In a prosthetic foot, this lever joins the shank to a keel that rocks under it. Measured from the ankle pin's axis, the shank's adapter sits 18 mm above on a round face of 19.5 mm radius, and has an M33 x 1.5 internal thread in a recess 12.5 mm deep. The 12 mm pin runs in two bushes, 14 mm outside with 1 mm flanges, and the keel's ears are 32.2 mm apart and rounded at 12 mm radius about the pin. The keel has flat walls 30.2 mm behind the pin and 36 mm ahead. Rubber springs of 25 mm outside and 10.5 mm bore, 24.7 and 30.5 mm long when fitted, work against them, 50 mm below the pin. Motion must end solidly at 10 degrees toward the rear wall and 14 toward the front one. The strength test makes 661 N m about the pin. Yearly need: 300.

At 50 mm below the pin, 661 N m becomes 13.2 kN, so this is a short, thick lever in 7075-T6. Paddle and pegs are milled; flange and threaded spigot are turned.

The hub is 30 mm wide and leaves 5 mm of metal before and behind the 14 mm bush bore. Below it the sides taper into a paddle 26 mm wide and 11 mm thick. Where the paddle starts, 34 mm below the pin, the test gives about 375 MPa (211 N m over 564 mm3) against a yield of 503, and large blends keep that place smooth.

A 10.7 mm peg on each face grips the bore of its rubber spring and is also the solid stop. The ends are slanted by 10 and 14 degrees, so each peg lands flat on its wall. The spigot carries the M33 thread above a relief groove, and a 20 mm bore lightens it.

The part in OpenSCAD (millimetres):

```openscad
// Ankle rocker.

$fn = 96;
eps = 0.01;

FLEX_Z = 111;
FLEX_BUSH_D = 14;
BUFFER_ARM = 50;
BUFFER_D = 25;
BUFFER_PEG = 10.7;
ROCKER_HALF = 15;
ROCKER_HUB_R = 12;
PADDLE_HALF = 5.5;
ROCKER_FLANGE = [19.5, 125, 129];  // radius, underside and top of the flange

// Rubber springs between the rocker's paddle and a wall of the keel:
// side (1 behind the paddle), free length, squeeze, angle at which its peg lands
TOE_BUFFER = [1, 25, 0.3, 10];  // 500 N/mm
HEEL_BUFFER = [-1, 32, 1.5, 14];  // 110 N/mm

ADAPTER_THREAD = 33;
ADAPTER_DEPTH = 12;
ADAPTER_RELIEF = 2.3;
ROCKER_BORE = 20;
ROCKER_UNDER = ROCKER_FLANGE[1] - FLEX_Z;
ROCKER_SEAT = ROCKER_FLANGE[2] - FLEX_Z;
ROCKER_TOP = ROCKER_SEAT + ADAPTER_DEPTH;
ROCKER_HEAD = [
    [0, ROCKER_UNDER],
    [ROCKER_FLANGE[0], ROCKER_UNDER],
    [ROCKER_FLANGE[0], ROCKER_SEAT],
    [15.4, ROCKER_SEAT],
    [15.4, ROCKER_SEAT + ADAPTER_RELIEF],
    [ADAPTER_THREAD / 2, ROCKER_SEAT + ADAPTER_RELIEF],
    [ADAPTER_THREAD / 2, ROCKER_TOP - 1],
    [ADAPTER_THREAD / 2 - 1, ROCKER_TOP],
    [ROCKER_BORE / 2, ROCKER_TOP],
    [ROCKER_BORE / 2, ROCKER_SEAT + 1],
    [0, ROCKER_SEAT + 1]
];
PADDLE_WIDTH = BUFFER_D + 1;
PADDLE_END = -BUFFER_ARM - BUFFER_D / 2;

// One flank of the side view (y, z); a third number rounds that corner.
ROCKER_SIDE = [
    [ROCKER_FLANGE[0], ROCKER_SEAT],
    [ROCKER_FLANGE[0], ROCKER_UNDER],
    [ROCKER_HUB_R, ROCKER_UNDER, 5],
    [ROCKER_HUB_R, -9, 20],
    [PADDLE_HALF, -34, 25],
    [PADDLE_HALF, PADDLE_END]
];
BUSH_SINK = FLEX_BUSH_D + 1;  // diameter of the bore's lead-in
CROSS_HOLE_D = 8;
CROSS_HOLE_Z = -18;

function xy(p) = [p[0], p[1]];
function unit(v) = v / norm(v);

// Points of the arc of radius r that rounds corner p between a and b.
function corner_arc(a, p, b, r) =
    let (
        u = unit(a - p),
        v = unit(b - p),
        half = acos(u * v) / 2,
        centre = p + unit(u + v) * r / sin(half),
        start = p + u * r / tan(half) - centre,
        from = atan2(start[1], start[0]),
        turn = (u[0] * v[1] - u[1] * v[0] > 0 ? -1 : 1) * (180 - 2 * half),
        steps = ceil(abs(turn) * $fn / 360)
    )
    [for (i = [0:steps]) centre + r * [cos(from + turn * i / steps), sin(from + turn * i / steps)]];

function rounded(c) = [
    for (i = [0:len(c) - 1])
        each len(c[i]) == 3
            ? corner_arc(xy(c[i - 1]), xy(c[i]), xy(c[i + 1]), c[i][2])
            : [c[i]]
];

// A side view (y, z) drawn out to both sides.
module across(points, half = 70) {
    rotate([90, 0, 90])
        linear_extrude(height = 2 * half, center = true)
            polygon(points);
}

module body() {
    flank = rounded(ROCKER_SIDE);
    intersection() {
        across(concat(flank, [for (i = [len(flank) - 1:-1:0]) [-flank[i][0], flank[i][1]]]), ROCKER_HALF);
        cylinder(r = ROCKER_FLANGE[0], h = -2 * PADDLE_END + 2, center = true);
    }
    rotate_extrude()
        polygon(ROCKER_HEAD);
}

// Narrows the paddle on both sides.
module paddle_cuts() {
    depth = ROCKER_HALF - PADDLE_WIDTH / 2;
    for (s = [1, -1])
        translate([s * (PADDLE_WIDTH / 2 + (depth + 1) / 2), 0, (PADDLE_END - 1 - ROCKER_HUB_R) / 2])
            cube([depth + 1, 40, -ROCKER_HUB_R - PADDLE_END + 1], center = true);
}

// A point of the peg's slanted end, about the pin.
function tip(side, wall, angle, z) = [(wall + side * z * sin(angle)) / cos(angle), z];

module peg(buffer) {
    side = buffer[0];
    free = buffer[1];
    angle = buffer[3];
    wall = side * (PADDLE_HALF + free - buffer[2]);
    high = BUFFER_PEG - BUFFER_ARM;
    low = -BUFFER_PEG - BUFFER_ARM;
    difference() {
        translate([0, 0, -BUFFER_ARM])
            rotate([-90 * side, 0, 0])
                cylinder(d = BUFFER_PEG, h = free);
        across([tip(side, wall, angle, high), tip(side, wall, angle, low), [wall, low], [wall, high]]);
    }
}

module holes() {
    sink = (BUSH_SINK - FLEX_BUSH_D) / 2;
    rotate([0, 90, 0])
        cylinder(d = FLEX_BUSH_D, h = 2 * ROCKER_HALF + 2, center = true);
    translate([ROCKER_HALF - sink, 0, 0])
        rotate([0, 90, 0])
            cylinder(r1 = FLEX_BUSH_D / 2, r2 = BUSH_SINK / 2 + eps, h = sink + eps);
    translate([0, 0, CROSS_HOLE_Z])
        rotate([0, 90, 0])
            cylinder(d = CROSS_HOLE_D, h = PADDLE_WIDTH + 2, center = true);
}

difference() {
    union() {
        difference() {
            body();
            paddle_cuts();
        }
        for (buffer = [TOE_BUFFER, HEEL_BUFFER])
            peg(buffer);
    }
    holes();
}
```
